The lifting loop of a sewer crawler needs a tie between its two legs. The loop is a stainless bar about 8 mm wide; M3 threads open at its underside, 154.8 apart, on the curved part. When the crawler hangs from the loop, the pull draws the legs together; allow 300 N of push along the tie.

Folded, the loop comes down onto a plastic pad, 96 wide and 26 long, on the crawler's tail, and the tie is what lands on it. The pad's flat top lies 3 mm below the loop's underside. Sewage, hosing and rough handling are normal. Build rate: 200 a year, one for each machine.

Two jobs meet in one strip: a strut between the legs, and the foot that the folded loop rests on. A flat strip does both. I laser cut it from 304 sheet, 3.04 thick, 12 wide and 163.8 long; the sheet's thickness fills the gap to the pad.

As a strut with pinned ends it buckles at π² x 193,000 x 28.1 / 154.8², about 2.2 kN, seven times the 300 N allowed. So it needs no bend or rib, and it stays flat on the pad.

The two holes are 3.4 for M3 button heads, which come from below and lie outside the 96 mm pad. The ends run 4.5 past the holes, with 3 mm corner radii so that no pointed corner meets a hand. Those radii round only the outline: the laser leaves the edges along both faces square and burred, and they can cut a hand that grips the loop. So I order the strip with all edges, the holes' too, deburred and broken by about 0.3 mm. The program draws them square, and a note on the order covers them.

The part in FreeCAD (millimetres):

```python
"""Bail bar."""

from math import sqrt
import FreeCAD as App
import Part
from FreeCAD import Vector

CLEARANCE = {2: 2.4, 2.5: 2.9, 3: 3.4, 4: 4.5, 5: 5.5, 6: 6.6}
LINK_T = 7
POST_PLAY = 0.3
POST_X = (72, 78)
BOW_CENTRE_Y = 172
BAIL_X = POST_X[1] + 1 + POST_PLAY / 2
BOW_R = BAIL_X + LINK_T / 2
BAR_Y = 201
BAR_T = 3.04
BAR_X = sqrt(BOW_R ** 2 - (BAR_Y - BOW_CENTRE_Y) ** 2)

p = Part.makeBox(2 * (BAR_X + 4.5), 12, BAR_T, Vector(-BAR_X - 4.5, -6, 0))  # drawn square; ordered with all edges deburred and broken by about 0.3
p = p.makeFillet(3, [e for e in p.Edges if e.BoundBox.ZLength > BAR_T / 2])

bolt_holes = [Part.makeCylinder(CLEARANCE[3] / 2, BAR_T, Vector(x, 0, 0)) for x in (-BAR_X, BAR_X)]

result = p.cut(bolt_holes)
Part.show(result)
```
